Leg actuators on a step-climbing robot are each anchored between two aluminium cheeks, 8 mm thick and 22.2 mm apart, with 8 mm holes in line. Each hole has a 0.5 mm lead-in on one face, which in one of the two cheeks looks toward the eye. The actuator's eye is 22 mm wide with a 10 mm bore, and swings up to 20 degrees each way while pushing with up to 2.5 kN. We need the pin that joins them, forty a year. It must keep the cheeks at their distance, stay put without turning loose, and come out with hand tools. Spray from the wheels reaches it.

The pin is turned from 303 stainless, which stands the spray without a coating and machines well.

A 9.96 mm journal fits the eye and is 22.2 mm long, so its shoulders set the distance between the cheeks and leave the eye 0.2 mm of play. At each end a 7.97 mm spigot enters the cheek's hole. It is 3.5 mm long, shorter than the cheek is thick, so a screw from outside pulls the cheek against the shoulder. It is a flanged M5 x 16, since a plain 8.5 mm cap head would hardly cover the hole, set with medium thread-locker and tightened to 2.5 N m, which gives about 2.5 kN. At equal friction the eye drags the pin round with 2,500 x 5 = 12,500 and the two shoulders hold it with 2 x 2,500 x 4.4 = 22,000, so it does not turn loose. To take the pin out, remove the outer cheek, draw the actuator off and hold the journal in soft jaws for the last screw.

The journal's ends have chamfers of only 0.1 mm, for the shoulders need the width. Where the lead-in looks toward the eye, the hole is 9 mm wide at the face. With 0.3 mm chamfers the shoulder would be 9.36 mm across and bear on only 5.2 mm². That would make 480 MPa, while aluminium 6061-T6 yields at about 275, so the cheek would sink in and the eye lose play. With 0.1 mm the shoulder is 9.76 mm across and bears on 11.2 mm²: 2,500 / 11.2 = 223 MPa, so the cheek holds.

Both ends are tapped M5, 13 mm deep; the core holes meet in the middle. The spigots are then the weakest section, with 30 mm² each: 2,500 / (2 x 30) = 42 MPa in shear. Both ends are the same, so the pin fits either way round.

CAD program (CadQuery, mm):

```python
"""Link pin."""

import math
import cadquery as cq

LEG_T = 20
FORK = LEG_T + 2.2  # between the cheeks: 22 for the actuator's eye and 0.2 of play
LINK_PIN = (9.96, 7.97, 3.5, (5, 13))
PITCH = {3: 0.5, 4: 0.7, 5: 0.8, 6: 1, 8: 1.25}
TAP_DRILL = {3: 2.5, 4: 3.3, 5: 4.2, 6: 5, 8: 6.8}


def tan(degrees):
    return math.tan(math.radians(degrees))


def turned(profile):
    """A profile of (radius, z) revolved about Z."""
    return cq.Workplane("XZ").polyline(profile).close().revolve(360, (0, 0, 0), (0, 1, 0))


def tapped(size, depth):
    """The room of a blind tapped hole, from z = 0 down: thread, three pitches of core hole, drill point."""
    core, floor = TAP_DRILL[size] / 2, -depth - 3 * PITCH[size]
    return turned([(0, 0), (size / 2, 0), (size / 2, -depth), (core, -depth), (core, floor), (0, floor - core * tan(20))])


def tapped_rod(profile, size, depth):
    """A turned piece that is the same at both ends, each with a tapped hole; profile runs from the middle to one end."""
    end = profile[-1][1]
    blank = turned([(0, -end), *[(r, -z) for r, z in reversed(profile)], *profile, (0, end)])
    hole = tapped(size, depth).translate((0, 0, end))
    return blank.cut(hole.rotate((0, 0, 0), (0, 1, 0), 180)).cut(hole)


def pin_profile(pin):
    journal, spigot, length, _ = pin
    # The journal's chamfers are only 0.1, so that the shoulders bear on enough of the cheek round its hole's lead-in
    return [(journal / 2, FORK / 2 - 0.1), (journal / 2 - 0.1, FORK / 2), (spigot / 2, FORK / 2), (spigot / 2, FORK / 2 + length - 0.3), (spigot / 2 - 0.3, FORK / 2 + length)]


result = tapped_rod(pin_profile(LINK_PIN), *LINK_PIN[3])
```
